On each side of a pool robot, a gear motor drives two AT5 toothed belts, each 8 mm wide, which run side by side to the front and rear wheels. This part is the 16-tooth wheel on the motor's shaft. Measured out from the robot's mid-plane, the belts lie from 169.5 to 177.5 and from 178.3 to 186.3 mm. The shaft is 8 mm thick, ends at 187 mm and has a cross pin, 3 mm thick and 16 mm long, at 169 mm. A separate disc, screwed to the shaft's end, closes the outer side. The torque reaches 2.5 N m in both directions, at 110 rpm in sandy pool water. 40,000 are needed a year.

Acetal slides well on a wet belt, doesn't swell and moulds accurate teeth. The cross pin drives it through a slot in the inner face. At 2.5 N m each half of the pin pushes with about 208 N over a length of 4 mm. The pin is round and the slot's sides are flat, so they meet in a line, with a peak near 190 MPa, while acetal yields at about 65. The pin therefore beds in until it rests on a strip about 0.8 mm wide, some 0.05 mm deep. The drive holds, but gains about 0.1 mm of play; reversals and sand can add to that, and an endurance run must show how much.

The slot's corners have a radius of only 0.3 mm, which clears even a square-edged pin by about 0.09 mm. At 1 mm they would overlap such a pin by about 0.15 mm, and barely clear one with 0.3 mm chamfers.

A flange of 15 mm radius keeps the inner belt from wandering. The outer end stays open, so the belts can be slipped on before the disc.

The teeth need draft to leave the mould, but the belts want a constant size. So they lean by 0.5° and have their true size midway between the belts; nowhere under a belt are they off by more than 0.08 mm. The bore widens from its waist to both ends for the same reason.

Eight holes of 3.4 mm thin the thick hub so that it cools evenly. The two in line with the pin's slot are shorter, and leave 1.8 mm between.

CAD program (CadQuery, mm):

```python
"""Pinion."""

import math
import cadquery as cq

THIN = 2
DRAFT = 0.75
BELT_PITCH = 5
BELT_W = 8
BELT_LAND = 0.6
GROOVE = [(1.55, 1.25), (2, 0)]  # half an AT5 pulley groove
PINION_TEETH = 16
LANES = (169.5, 178.3)
PINION_IN, PINION_OUT, PINION_RIM, PINION_CORE = 166.5, 187, 15, (3.4, 8, 7.5)
CROSS_PIN_D, CROSS_PIN_L, CROSS_PIN_Z = 3, 16, 169
SHAFT_D = 8


def slope(degrees):
    return math.tan(math.radians(degrees))


def polar(radius, degrees):
    return radius * math.cos(math.radians(degrees)), radius * math.sin(math.radians(degrees))


def grown(corners, by):
    """The counterclockwise outline moved outward, or inward if by is negative."""
    points = [cq.Vector(*c) for c in corners]
    moved = []
    for before, point, after in zip(points[-1:] + points, points, points[1:] + points[:1]):
        a, b = (point - before).normalized(), (after - point).normalized()
        point = point + cq.Vector(a.y + b.y, -a.x - b.x) * (by / (1 + a.dot(b)))
        moved.append((point.x, point.y))
    return moved


def circle_of(count, radius, first=0):
    return [polar(radius, first + 360 * k / count) for k in range(count)]


BELT_MID = (LANES[0] + LANES[1] + BELT_W) / 2


def pitch_r(teeth):
    return teeth * BELT_PITCH / (2 * math.pi)


def tooth_lean(z):
    """What the draft adds to a pulley's teeth at this height: they have their true size between the two belts, and are within 0.08 of it under each."""
    return (BELT_MID - z) * slope(0.5)


def toothed(teeth, z0, z1):
    """The teeth of an AT5 pulley, with a groove on +X."""
    half = [(u, -BELT_LAND - depth) for u, depth in GROOVE]
    groove = [(-u, h) for u, h in half[::-1]] + half
    corners = [polar(pitch_r(teeth) + h, 360 * (k + u / BELT_PITCH) / teeth) for k in range(teeth) for u, h in groove]
    sections = [
        cq.Wire.makePolygon([cq.Vector(x, y, z) for x, y in grown(corners, tooth_lean(z))], close=True)
        for z in (z0, z1)
    ]
    return cq.Solid.makeLoft(sections, True)


bore, waist = SHAFT_D / 2 + 0.05, (PINION_IN + PINION_OUT) / 2
mouth = bore + (waist - PINION_IN) * slope(0.55)

pinion = (
    cq.Workplane("XZ")
    .moveTo(0, PINION_IN)
    .lineTo(PINION_RIM - 0.5, PINION_IN)
    .tangentArcPoint((PINION_RIM, PINION_IN + 0.5), relative=False)
    .lineTo(PINION_RIM, PINION_IN + 1.6)
    .lineTo(pitch_r(PINION_TEETH), PINION_IN + THIN)
    .lineTo(0, PINION_IN + THIN)
    .close()
    .revolve(360, (0, 0, 0), (0, 1, 0))
    .union(cq.Workplane(obj=toothed(PINION_TEETH, PINION_IN + THIN, PINION_OUT)))
)

for x, y in circle_of(*PINION_CORE[1:]):  # cored out, but not into the cross pin's slot
    depth = PINION_OUT - (PINION_IN + THIN if abs(x) > CROSS_PIN_D else CROSS_PIN_Z + 3.5)
    r = PINION_CORE[0] / 2
    core = cq.Solid.makeCone(r, r - depth * slope(0.5), depth, cq.Vector(x, y, PINION_OUT), cq.Vector(0, 0, -1))
    pinion = pinion.cut(cq.Workplane(obj=core))

shaft_bore = (
    cq.Workplane("XZ")
    .polyline([(0, PINION_IN), (mouth, PINION_IN), (bore, waist), (mouth, PINION_OUT), (0, PINION_OUT)])
    .close()
    .revolve(360, (0, 0, 0), (0, 1, 0))
)

# takes the shaft's cross pin
slot_w, slot_l = CROSS_PIN_D + 0.25, CROSS_PIN_L + 0.6
slot_depth = CROSS_PIN_Z + CROSS_PIN_D / 2 + 0.2 - PINION_IN
lean = 2 * slot_depth * slope(DRAFT)
slot_mouth = cq.Sketch().rect(slot_w, slot_l).vertices().fillet(0.3)  # its corners clear even a square-edged pin
slot_floor = cq.Sketch().rect(slot_w - lean, slot_l - lean).vertices().fillet(0.3)
pin_slot = (
    cq.Workplane("XY", origin=(0, 0, PINION_IN))
    .placeSketch(slot_mouth, slot_floor.moved(cq.Location(cq.Vector(0, 0, slot_depth))))
    .loft(ruled=True)
)

result = pinion.cut(shaft_bore).cut(pin_slot)
```
